A geared motor turns two conveyor screws through a train of spur gears on the outside of a drive plate. This pinion sits on the motor's shaft and on each screw, three to a machine, so 3,000 a year.

It meshes at 34 centres with acetal idlers of 48 teeth, module 1, 20° pressure angle. Their teeth run from 1 to 7 outside the plate. Each pair should have 0.2 backlash. All three shafts are 6 mm with a flat 2.5 from the axis, and the pinion may occupy them from 1 to 12 outside the plate.

The screws must keep their phase to each other. For setting it, the plate has a line beside each screw, from 11.5 to 15 from its axis, and the fitter must see from outside where the flat lies. Speed is 1 rpm. When a slide jams, the motor stalls at 0.2 N·m.

Centres of 34 with a 48-tooth idler call for 20 teeth. At 3,000 a year a moulded gear pays. PA6 is chosen because unlike plastics wear each other less, and the idlers are acetal.

At stall the tooth force is 200/10 = 20 N. On teeth 6 wide that gives 20/(6 × 1 × 0.32) = 10 MPa, which PA6 stands. Each tooth is 0.1 thin, this gear's half of the backlash.

The bore has a flat and is 0.08 under the shaft's size for its first 6, so the pinion can't rock and lose phase. A hub 10 across lengthens the seat to 11; there the bore opens with 0.5° of draft to free the core.

A 3 deep ring recess leaves about 2 in both hub and rim, so the walls cool evenly. A small dot on the outer face, in line with the flat, is set against the plate's line.

The part in CadQuery (millimetres):

```python
"""Pinion. z = 0 is its inner end, 1 outside the drive plate; +z points away from the plate."""

from math import acos, cos, degrees, pi, radians, sin, sqrt, tan
import cadquery as cq


def polar(r, angle):
    return r * cos(radians(angle)), r * sin(radians(angle))


DRAFT = 1
PRESS = 0.08  # interference in plastics
SHAFT_D = 6
FLAT = 2.5
PINION = 20
GEAR_W = 6
HUB = 11
BACKLASH = 0.2


def at_z(z):
    return cq.Workplane("XY", origin=(0, 0, z))


def lean(height, angle=DRAFT):
    return height * tan(radians(angle))


def gear_outline(teeth):
    """Involute teeth of module 1 at 20 degrees."""
    base = teeth / 2 * cos(radians(20))

    def half_tooth(r):
        slant = acos(min(base / r, 1))
        return degrees((pi / 2 - BACKLASH / 2) / teeth + tan(radians(20)) - radians(20) - tan(slant) + slant)

    radii = teeth / 2 - 1.25, teeth / 2, teeth / 2 + 1
    outline = cq.Workplane("XY").moveTo(*polar(radii[0], -half_tooth(radii[0])))
    for n in range(teeth):
        up, down, following = [
            [polar(r, k * 360 / teeth + side * half_tooth(r)) for r in radii]
            for k, side in ((n, -1), (n, 1), (n + 1, -1))
        ]
        outline = outline.threePointArc(up[1], up[2]).lineTo(*down[2]).threePointArc(down[1], down[0])
        if n < teeth - 1:
            outline = outline.lineTo(*following[0])
    return outline.close()


def flatted(plane, d, flat):
    r = d / 2
    y = sqrt(r**2 - flat**2)
    return plane.moveTo(flat, y).threePointArc((-r, 0), (flat, -y)).close()


def shaft_seat():
    """Feature: the press seat on a flatted shaft. Its far end has draft."""
    d = SHAFT_D - PRESS
    depth = HUB - GEAR_W
    growth = lean(depth, 0.5)
    seat = flatted(at_z(0), d, FLAT).extrude(GEAR_W)
    far_end = flatted(at_z(GEAR_W), d, FLAT).workplane(offset=depth)
    far_end = flatted(far_end, d + 2 * growth, FLAT + growth).loft(ruled=True, combine=False)
    return seat, far_end


hub = (
    cq.Workplane("XZ")
    .polyline([(0, GEAR_W), (5, GEAR_W), (5 - lean(HUB - GEAR_W), HUB), (0, HUB)])
    .close()
    .revolve(360, (0, 0, 0), (0, 1, 0))
)
groove = at_z(GEAR_W - 3).circle(13.5 / 2).circle(10 / 2).extrude(3)
dot = at_z(GEAR_W).center(8.2, 0).circle(1.2 / 2).extrude(-0.4)  # the timing dot

result = gear_outline(PINION).extrude(GEAR_W).union(hub)
for seat in shaft_seat():
    result = result.cut(seat)
result = result.cut(groove).cut(dot)
```
